A worm gearbox with its motor, about 9 kg, drives the carriage belt of a printing machine. It stands on top of the arm, an open channel, with its pulley hanging down inside. It needs a base that also sets the belt's tension.

Datum: the arm's middle, level with its top face, at the pulley's nominal place; y along the arm, in mm.
- Arm sides: from ±85.7 to ±104.8, with M8 threads at x ±95.25, y ±24. Guards lie against their outer faces. The front guard has a plate across the arm at y -58 to -55, from 1 above the top face; it comes off to reach the M8 bolts.
- Gearbox: body 121.5 x 100, seat 88 across, spigot 60, four M6 threads on a 75 circle at 45 degrees, axis at x 8.
- Below the top face the pulley begins at 3 and the belt at 5. The belt runs forwards under the two front M6 threads.
- Adjustment: 6 each way along y, by two M5 screws that pull from behind at x ±95.25, 4.8 up.
- Belt pull: 690 N at most.
- 200 a year.

The drive has to span an open channel and still slide. A flat plate does both: 208.5 x 104 mm, of 9.53 mm S235. It rests on both arm sides, carries the gearbox's whole seat, and stays 0.5 mm inside the guards.

Four slots, 9 x 21 mm, let it move 6 mm each way under its M8 bolts. With the front guard on, there is room for only 3 mm forwards: the last 3 mm serve to slip the belt on while the guard is off, and the tightened plate must stand clear of them before the guard goes back. The tension screws pull on two M5 threads in the rear edge, 13 mm deep. The plate's thickness leaves 2.3 mm of steel above and below them. Once the belt is tight, the M8 bolts hold the plate.

The gearbox is screwed on from below with countersunk screws. A normal M6 head is 6 mm high and would touch the belt, which passes 5 mm under the plate. A bore of 60.1 mm centres the gearbox on its spigot, so the pulley stands in line with the belt.

The outline is laser cut. Bore, slots and countersinks are finished on the mill, the threads are tapped in a jig, and the plate is painted.

The model, in build123d:

```python
"""Motor bridge. Slides back on its slots to tension the belt."""

from math import sqrt
from build123d import *

X, Y, Z = Vector(1, 0, 0), Vector(0, 1, 0), Vector(0, 0, 1)
SIDES = (-1, 1)
CUT = Mode.SUBTRACT
INCH = 25.4
PLATE_10 = 9.53
PLATE_19 = 19.05
CLEAR = {3: 3.4, 4: 4.5, 5: 5.5, 6: 6.6, 8: 9, 10: 11, 12: 13.5, 16: 17}
PITCH = {3: 0.5, 4: 0.7, 5: 0.8, 6: 1, 8: 1.25, 10: 1.5, 12: 1.75, 16: 2}
PLAY = 0.1
WORM_40 = dict(centres=40, worm=22, low=50, high=71.5, length=100, hub=78, face=36.5, bore=18, key=(6, 6, 3.5), spigot=60, circle=75, thread=6, flange=70)
ARM_W = 8.25 * INCH
SIDE_XS = [s * (ARM_W - PLATE_19) / 2 for s in SIDES]
BELT_X = 8
BRIDGE_L, BRIDGE_HOLES = 104, [(x, s * 24) for x in SIDE_XS for s in SIDES]
BRIDGE_SLIDE = 12


def spots(points, way=Z, frame=Location()):
    """A place at each point of the frame, with its z along way."""
    return [frame * Location(Plane(Vector(point), z_dir=way)) for point in points]


def level(points, z=0, about=(0, 0)):
    return [(about[0] + x, about[1] + y, z) for x, y in points]


def square(side):
    return [(sx * side / 2, sy * side / 2) for sx in SIDES for sy in SIDES]


def across(width, middle=0):
    return middle - width / 2, middle + width / 2


def block(xs, ys, zs, mode=Mode.ADD):
    with Locations(tuple(sum(span) / 2 for span in (xs, ys, zs))):
        Box(*(abs(span[1] - span[0]) for span in (xs, ys, zs)), mode=mode)


def boss(d, points, way, length, mode=Mode.ADD):
    with Locations(*spots(points, way)):
        Cylinder(d / 2, length, align=(Align.CENTER, Align.CENTER, Align.MIN), mode=mode)


def drill(d, points, way, depth):
    boss(d, points, way, depth, CUT)


def core_size(d, pitch):
    return round(d - pitch + 0.01, 1)


def tap(d, points, way, depth, pitch=None):
    """A blind thread, over a core hole that is three pitches deeper."""
    pitch = pitch or PITCH[d]
    drill(core_size(d, pitch), points, way, depth + 3 * pitch)
    drill(d, points, way, depth)


def countersink(size, points, way, depth):
    """For an ISO 10642 head."""
    drill(CLEAR[size], points, way, depth)
    with Locations(*spots(points, way)):
        Cone(1.12 * size, size / 2, 0.62 * size, align=(Align.CENTER, Align.CENTER, Align.MIN), mode=CUT)


def rounded(width, height, radius, points=((0, 0),)):
    """A sketch of rectangles with round corners, or of slots."""
    with BuildSketch(mode=Mode.PRIVATE) as sketch:
        with Locations(*points):
            if 2 * radius < min(width, height):
                RectangleRounded(width, height, radius)
            else:
                SlotOverall(max(width, height), min(width, height), rotation=90 * (height > width))
    return sketch.sketch


def prism(sketch, axis, span, mode=Mode.ADD):
    """Extrudes a sketch over a span of an axis. The sketch shows y and z for "X", x and z for "Y", x and y for "Z"."""
    plane, way = {"X": (Plane.YZ, X), "Y": (Plane.XZ, Y), "Z": (Plane.XY, Z)}[axis]
    extrude(Pos(way * min(span)) * (plane * sketch), max(span) - min(span), dir=way, mode=mode)


def bridge_slots():
    return rounded(CLEAR[8], CLEAR[8] + BRIDGE_SLIDE, CLEAR[8], BRIDGE_HOLES)


with BuildPart() as bridge:
    block(across(ARM_W - 1), across(BRIDGE_L), (0, PLATE_10))
    prism(bridge_slots(), "Z", (0, PLATE_10), CUT)
    drill(WORM_40["spigot"] + PLAY, [(BELT_X, 0)], Z, PLATE_10)  # side face of worm box 040
    countersink(6, level(square(WORM_40["circle"] / sqrt(2)), about=(BELT_X, 0)), Z, PLATE_10)
    tap(5, [(x, BRIDGE_L / 2, PLATE_10 / 2) for x, _ in BRIDGE_HOLES[::2]], -Y, 13)

result = bridge.part
```
